Needed: the lengthwise stiffener under the top of a steel welding table, 200 a year. Measure from the top plate's underside and the table's middle.

- It stands between two end walls 1176 apart, welded to them and to the top, all of 304. Fillets of 6 mm will run unbroken along the joints between top and walls.
- Two cross ribs, 6 thick and 150 high, pass through it at 200 either side of the middle, and are welded to it and to the long sides. The table is built upside down: this rib is placed first, the cross ribs are then lowered over it, and the walls are set against the ribs' ends last.
- Each end wall has a tooling hole in line with the rib, 88 below the top. Behind it a space 30 across and 50 deep must stay free.
- Holes in the top lie 50 to each side of the rib's centre plane and need 15 mm of free radius.
- The sides end 188 below the top.
- Load: up to 7.5 kN, spread along its length.

The load is modest, so a flat strip does: 304 to match its neighbours in welding, laser-cut from 6 mm plate, 1176 × 150.

The cross ribs arrive after this rib, from the open side, so the slots for them open away from the top. They are half the rib's height and 6.8 wide. The 0.8 of play takes up plate and cutting tolerance, and it all lies on one side, so the other flank still locates the cross rib.

What is left at a slot is 74.6 high. Spanning 400 between cross ribs at 6.4 N/mm, it sees 6.4 × 400² / 8 / 5,565 mm³ ≈ 23 N/mm².

Each end has a notch 44 high and 60 deep with a round end, centred 88 down on the wall's hole. At 50 deep it is still almost 37 high. The corners next to the top are clipped by 12 to clear the 6 mm fillets.

CAD program (OpenSCAD, mm):

```openscad
// Long rib.

$fn = 96;

LENGTH = 1200;
SIDE = 200;  // depth of the sides, with the top
PLATE = 12;  // top and walls, as faced after welding
INNER_L = LENGTH - 2 * PLATE;
RIB_T = 6;
RIB_H = 150;
RIB_PITCH = 400;
SLOT_PLAY = 0.8;  // takes the plate's and the laser's tolerance
NOTCH_W = 44;  // room for a locking bolt behind a wall bore
NOTCH_DEPTH = 60;
SEAM_CLIP = 12;  // corners cut back to clear a fillet weld
length = INNER_L;
slots = [[-RIB_PITCH / 2, -RIB_H], [RIB_PITCH / 2, -RIB_H]];

ends = [-length / 2, length / 2];

module blank() {
    polygon([
        [-length / 2, -RIB_H],
        [length / 2, -RIB_H],
        [length / 2, -SEAM_CLIP],
        [length / 2 - SEAM_CLIP, 0],
        [-length / 2 + SEAM_CLIP, 0],
        [-length / 2, -SEAM_CLIP]
    ]);
}

module notch() {
    hull()
        for (s = [-1, 1])
            translate([s * (NOTCH_DEPTH - NOTCH_W / 2), 0])
                circle(d = NOTCH_W);
}

linear_extrude(height = RIB_T)
    difference() {
        blank();
        for (x = ends)
            translate([x, PLATE - SIDE / 2])
                notch();
        for (p = slots)
            translate(p + [SLOT_PLAY / 2, 0])
                square([RIB_T + SLOT_PLAY, RIB_H + SLOT_PLAY], center = true);
    }
```
